The moving contact of each 250 A breaker pole rides in a crossbar that turns 18° to open, about y -11.5, z 21 (y from the breaker's middle toward the line end, z from its back). Shut, the arm rocks on a 3 mm pin at y 8, z 18.2, in a slot 6.5 mm wide at its top and 6.2 mm at its floor; a spring pushes up with 25 N at y -16.5, z 21, and a contact tip, 6 x 8 mm, has its back at y 40, z 24. The fixed conductor's loop reaches back to y 29 and up to z 20, a fixed 3 mm pin crosses the middle pole at y 17, z 36, and a fault may rock the arm a further 8° open; two copper braids bring the current, and 6,000 arms a year are needed.

This arm is a conductor first and a lever second, so it is solid copper, blanked from 6 mm strip. That is also the tip's width, and it runs in the crossbar's slot with at least 0.1 mm a side. Beside the pivot hole the body's section is about 38 mm²: 250 / 38 = 6.6 A/mm².

The spring acts 24.5 mm behind the pivot and the tip 32 mm ahead of it, so the contacts close with 25 x 24.5 / 32 = 19 N.

From a low belly at z 13.7 the arm cranks up to the tip and clears the fixed loop by about 2.7 mm. Its back is hollowed to about z 23 behind the tip. If the back stayed at the nose's height, z 30.5, the middle arm would strike the fixed pin as it opened.

A horn 5 mm wide stands over the crossbar's axis. The braids are welded to its flanks, where they flex least as the arm swings.

The 3.1 mm pivot hole is drilled after blanking.

The part in OpenSCAD (millimetres):

```openscad
// Contact arm, drawn shut and lying on its side: x here is the brief's y and y here is its z, from the same datum; z here runs across the arm from its middle.
// Cranked over the fixed conductor's loop. Blown open, it rocks 4 mm off the fixed tip while the crossbar still stands shut;
// with the crossbar open as well, its hollow back clears the fixed 3 mm pin, and the breaker's cover stops it.

$fn = 96;

RUNNER_Z = 20;
CONTACT_Y = 40;
TIP_L = 8;
TIP_T = 2;
ARM_T = 6;
ARM_TAIL = -20;
ARM_BELLY = 13.7;
HORN_Y = -13.5;
HORN_L = 5;
HORN_TOP = 33.5;
CARRIER_TOP = 3.5;
CROSSBAR = [-11.5, 21];
HIP = [0, 45];
UPPER_LINK_L = 14;
LOWER_LINK_L = 14;
UPPER_LEAN = 17;
LOWER_LEAN = 16;
MECH_BORE = 3.1;
ARM_SPRING_Z = 10.5;
ARM_SPRING_L = 10.5;
eps = 0.01;

function polar(r, angle) = [r * cos(angle), r * sin(angle)];
function unit(v) = v / norm(v);
function xy(p) = [p[0], p[1]];

// The arc of radius r that rounds corner p between its neighbours a and b.
function corner_arc(p, a, b, r) =
    let (
        u = unit(a - p),
        v = unit(b - p),
        half = acos(u * v) / 2,
        centre = p + unit(u + v) * r / sin(half),
        first = p + u * r / tan(half) - centre,
        start = atan2(first[1], first[0]),
        sweep = sign(cross(v, u)) * (180 - 2 * half),
        n = max(2, ceil($fn * abs(sweep) / 360))
    )
    [for (i = [0 : n]) centre + polar(r, start + sweep * i / n)];

// A sketch inside these corners; a third number is a corner's radius.
module outline(points) {
    n = len(points);
    polygon([
        for (k = [0 : n - 1])
            let (p = points[k])
            each len(p) < 3
                ? [p]
                : corner_arc(xy(p), xy(points[(k + n - 1) % n]), xy(points[(k + 1) % n]), p[2])
    ]);
}

KNEE = HIP + polar(UPPER_LINK_L, UPPER_LEAN - 90);
ARM_PIN = KNEE + polar(LOWER_LINK_L, LOWER_LEAN - 90);

nose = RUNNER_Z + 2 * TIP_T;
seat = ARM_SPRING_Z + ARM_SPRING_L;
back = CROSSBAR[1] + CARRIER_TOP;
toe = CONTACT_Y + TIP_L / 2;

module arm() {
    difference() {
        linear_extrude(height = ARM_T, center = true)
            outline([
                [ARM_TAIL, seat], [-12, seat, 2], [-6, 15, 2], [3, ARM_BELLY, 6],
                [22, ARM_BELLY, 2], [33, nose, 3], [toe, nose], [toe, 27.5, 1.5],
                [34, 30.5, 6], [28, 30.5, 4], [22.4, back - 2, 2], [2, back - 1, 6],
                [HORN_Y + HORN_L, 26, 2], [HORN_Y + HORN_L, HORN_TOP, 1],
                [HORN_Y, HORN_TOP], [HORN_Y, back, 1], [ARM_TAIL, back]
            ]);
        translate(ARM_PIN)
            cylinder(h = ARM_T + 2 * eps, r = MECH_BORE / 2, center = true);
    }
}

arm();
```
